- Main shell of a gripper that reaches into 65 mm wide bays; joins jaw housing to cap and encloses drive and electronics.
- Datum: lower joint, z up, x along jaw travel.
- Jaw housing: 99 mm round, flats 57 apart; spigot 78.94 × 50.34 × 3 mm, corners 5. M3 screws at (±44.5, ±12.5) rise to z = 6.8.
- Drive: 28 mm across up to z = 75, encoder board 30 mm across above it, leads out to 23 mm radius.
- Control board: 63 mm across, underside at z = 87.8, on 5 mm M2 standoffs at radius 28.5, at 90, 230 and 300 degrees. A heat pad, 10 × 4 mm, 1.2 squeezed, lies at y = −29.3.
- Cap: joint at z = 101, neck 68.94 × 7 mm with O-ring. M3 screws at radius 27.5, at 30, 150, 210 and 330 degrees, end at z = 77.8. A 2 mm pin at 90 degrees, z = 96, clocks it.
- Side load: 140 N when one finger is blocked, 62.5 mm below the joint.
- IP54; 1,200 yearly.

The contents set the shape: wide at the jaws, narrow round the drive, wide again for the board. It is turned from thick 6061 tube in one chucking, then milled from both ends and on the two flats.

The waist is 51 mm outside and 47.6 mm inside, which leaves room for the leads beside the drive. Its wall is 1.7 mm. At the top of the waist the side load gives 140 N × 124.5 mm = 17.4 N m, only about 6 MPa, so strength does not ask for more.

A flare leads to the 74 mm drum. Its ledge at z = 87 takes the heat pad, and a shelf at z = 82.8 has the threads for standoffs and cap screws.

The lower joint is metal on metal. An O-ring groove 0.75 mm deep runs round the spigot seat, inside the four screws, so their holes need no seal. Stepped pockets under the shoulders save weight.

CAD program (build123d, mm):

```python
"""Body."""

import math
from build123d import *

UP = (Align.CENTER, Align.CENTER, Align.MIN)
DOWN = (Align.CENTER, Align.CENTER, Align.MAX)
PITCH = {2: 0.4, 2.5: 0.45, 3: 0.5, 10: 1}
EDGE = 0.3  # seams, dowel holes and handled edges
LEAD = 0.5  # lead-in of the standoff threads
PRESS = -0.02
TONGUE_Y = 12.5
JAW_R, JAW_HALF, JAW_CORNER, JAW_H = 49.5, 28.5, 2, 17
SPIGOT_L = 79
SPIGOT_W = 50.4
SPIGOT_CORNER = 5
MOUTH_Z = 9.8
BODY_SCREW, BODY_SCREW_L, BODY_SCREW_X = 3, 14, 44.5
COVER_PLAY = 0.1
BODY_Z = JAW_H
BODY_H, SKIRT_H, SHOULDER_Z, SHOULDER_FILLET = 101, 9, 21, 14
WAIST_R, FLARE_Z, FLARE_FILLET = 25.5, 62, 30
DRUM_R, DRUM_Z, DRUM_CHAMFER = 37, 85, 2
MARK_D, MARK_DEPTH, MARK_PITCH, MARK_Z = 2, 1.2, 20, 11.5  # two small blind holes in each flat
BORE_R, THROAT_R, THROAT_Z, LEDGE_Z, NECK_R = 23.8, 25, 65, 87, 34.5
NECK_LEAD, NECK_LEAD_ANGLE = 1, 20  # for the O-ring
SEAM_GROOVE_W = 1.5
SEAM_LAND = 0.8
ROOM_CORNER, SPIGOT_ROOM = 4.5, 9.3
ROOMS = [(39, 12.3), (36, 13.8), (32.5, 15.6), (29, 18)]  # radius and depth of the steps under the shoulders
STANDOFF_SCREW = 2
STANDOFF_H = 5
STANDOFF_STUD = 3
STANDOFF_R, STANDOFF_ANGLES = 28.5, (90, 230, 300)
PAD_L = 10
PAD_W = 4
PAD_CORNER = 1.6
PAD_Y = -29.3
PAD_SQUEEZED = 1.2
PAD_SINK = 0.4
BOARD_Z = LEDGE_Z - PAD_SINK + PAD_SQUEEZED
SHELF_Z = BOARD_Z - STANDOFF_H
SCALLOP_W = 10
SCALLOPS = [(27.8, -66, 312, SHELF_Z), *[(25.2, first, 24, 76) for first in (-12, 48, 108, 168)]]  # radius, first angle, arc and floor; they leave the pad's seat and the bosses
CAP_H, RECESS_DEPTH = 18, 4
PLATE_T = 7
BOLT_FACE_Z = CAP_H - RECESS_DEPTH
PLATE_Z = BOLT_FACE_Z - PLATE_T
GROOVE_DEPTH = 0.75
CAP_SCREW, CAP_SCREW_L, CAP_SCREW_R, CAP_SCREW_ANGLES, CAP_SCREW_SINK = 3, 30, 27.5, (30, 150, 210, 330), 0.2  # upright, through the cap; they draw the seam shut
KEY_D = 2
KEY_L = 4
KEY_Z = -5


def polar(radius, angle):
    return radius * math.cos(math.radians(angle)), radius * math.sin(math.radians(angle))


def grid(dx, dy, x=0, y=0):
    """The four corners of a hole pattern."""
    return [(x + i * dx / 2, y + j * dy / 2) for i, j in ((1, 1), (-1, 1), (-1, -1), (1, -1))]


BODY_SCREWS = grid(2 * BODY_SCREW_X, 2 * TONGUE_Y)
STANDOFFS = [polar(STANDOFF_R, angle) for angle in STANDOFF_ANGLES]
CAP_SCREWS = [polar(CAP_SCREW_R, angle) for angle in CAP_SCREW_ANGLES]
BODY_THREAD = MOUTH_Z + BODY_SCREW_L - BODY_Z + 2 * PITCH[BODY_SCREW]
SHELF_THREAD = STANDOFF_STUD + 1
CAP_THREAD = CAP_SCREW_L + CAP_SCREW_SINK - PLATE_Z - BODY_H + SHELF_Z + 2 * PITCH[CAP_SCREW]


def slab(radius, half, corner):
    """A disc with two flats and rounded corners."""
    with BuildSketch() as outline:
        Circle(radius)
        Rectangle(3 * radius, 2 * half, mode=Mode.INTERSECT)
        fillet([v for v in outline.vertices() if abs(v.Y) > half / 2], corner)
    return outline.sketch


def arc_slot(radius, first, arc, width):
    """What a cutter of that width sweeps along an arc about the axis."""
    with BuildSketch() as outline:
        for k in (0, 1):
            SlotArc(CenterArc((0, 0), radius, first + k * arc / 2, arc / 2, mode=Mode.PRIVATE), width)
    return outline.sketch


def tapped_hole(size, depth):
    """A blind thread from z = 0 down, with the tap drill two pitches deeper."""
    with BuildPart() as hole:
        Cylinder(size / 2, depth, align=DOWN)
        Cylinder((size - PITCH[size]) / 2, depth + 2 * PITCH[size], align=DOWN)
    return hole.part


def underside(z):
    """A plane at that height that looks down, for holes that are drilled from below."""
    return Plane((0, 0, z), x_dir=(1, 0, 0), z_dir=(0, 0, -1))


def radial(radius, angle, z):
    """A plane that looks away from the axis."""
    return Plane((*polar(radius, angle), z), x_dir=(0, 0, 1), z_dir=(*polar(1, angle), 0))


def round_spigot(offset):
    """The seat of the jaw housing's spigot, or a line that runs so far outside it."""
    with BuildSketch() as outline:
        RectangleRounded(SPIGOT_L + 2 * offset, SPIGOT_W + 2 * offset, SPIGOT_CORNER + offset)
    return outline.sketch


def pad_seat():
    with BuildSketch() as outline:
        with Locations((0, PAD_Y)):
            RectangleRounded(PAD_L + 2 * COVER_PLAY, PAD_W + 2 * COVER_PLAY, PAD_CORNER)
    return outline.sketch


def body_profile():
    """Half the turned section of the body: x is the radius, y the height."""
    lead = NECK_LEAD * math.tan(math.radians(NECK_LEAD_ANGLE))
    with BuildSketch() as profile:
        Polygon((BORE_R, 0), (JAW_R, 0), (JAW_R, SKIRT_H), (WAIST_R, SHOULDER_Z), (WAIST_R, FLARE_Z),
                (DRUM_R - DRUM_CHAMFER, DRUM_Z - DRUM_CHAMFER), (DRUM_R, DRUM_Z), (DRUM_R, BODY_H - EDGE), (DRUM_R - EDGE, BODY_H),
                (NECK_R + lead, BODY_H), (NECK_R, BODY_H - NECK_LEAD), (NECK_R, LEDGE_Z), (THROAT_R, LEDGE_Z), (THROAT_R, THROAT_Z),
                (BORE_R, FLARE_Z), align=None)
        for height, radius in ((SHOULDER_Z, SHOULDER_FILLET), (FLARE_Z, FLARE_FILLET)):
            fillet(profile.vertices().sort_by_distance((WAIST_R, height, 0))[0], radius)
    return profile.sketch


with BuildPart() as body:
    revolve(Plane.XZ * body_profile(), Axis.Z)
    with Locations((0, JAW_HALF + JAW_R / 2, 0), (0, -JAW_HALF - JAW_R / 2, 0)):  # the two flats
        Box(2 * JAW_R, JAW_R, FLARE_Z, align=UP, mode=Mode.SUBTRACT)
    fillet(body.faces().filter_by(Plane.XZ).edges().filter_by(lambda e: e.center().Z > SKIRT_H / 4), JAW_CORNER)
    chamfer(body.faces().sort_by(Axis.Z)[0].outer_wire().edges(), EDGE)
    extrude(round_spigot(0), SPIGOT_ROOM, dir=(0, 0, 1), mode=Mode.SUBTRACT)
    with BuildSketch():  # O-ring groove
        add(round_spigot(SEAM_LAND + SEAM_GROOVE_W))
        add(round_spigot(SEAM_LAND), mode=Mode.SUBTRACT)
    extrude(amount=GROOVE_DEPTH, mode=Mode.SUBTRACT)
    for radius, depth in ROOMS:
        extrude(slab(radius, SPIGOT_W / 2, ROOM_CORNER), depth, dir=(0, 0, 1), mode=Mode.SUBTRACT)
    for radius, first, arc, floor in SCALLOPS:
        extrude(Plane.XY.offset(floor) * arc_slot(radius, first, arc, SCALLOP_W), LEDGE_Z - floor, dir=(0, 0, 1), mode=Mode.SUBTRACT)
    extrude(Plane.XY.offset(LEDGE_Z) * pad_seat(), PAD_SINK, dir=(0, 0, -1), mode=Mode.SUBTRACT)
    with Locations(underside(0)), Locations(BODY_SCREWS):
        add(tapped_hole(BODY_SCREW, BODY_THREAD), mode=Mode.SUBTRACT)
    with Locations((0, 0, SHELF_Z)), Locations(STANDOFFS):
        add(tapped_hole(STANDOFF_SCREW, SHELF_THREAD), mode=Mode.SUBTRACT)
        CounterSinkHole(STANDOFF_SCREW / 2, (STANDOFF_SCREW + LEAD) / 2, LEAD, 90)  # clears the stud's run-out
    with Locations((0, 0, SHELF_Z)), Locations(CAP_SCREWS):
        add(tapped_hole(CAP_SCREW, CAP_THREAD), mode=Mode.SUBTRACT)
    with Locations(radial(DRUM_R, 90, BODY_H + KEY_Z)):
        CounterSinkHole((KEY_D + PRESS) / 2, KEY_D / 2 + EDGE, KEY_L, 90)
    with Locations([radial(JAW_HALF, angle, MARK_Z) for angle in (90, 270)]), Locations((0, MARK_PITCH / 2), (0, -MARK_PITCH / 2)):
        Cylinder(MARK_D / 2, MARK_DEPTH, align=DOWN, mode=Mode.SUBTRACT)

result = body.part
```
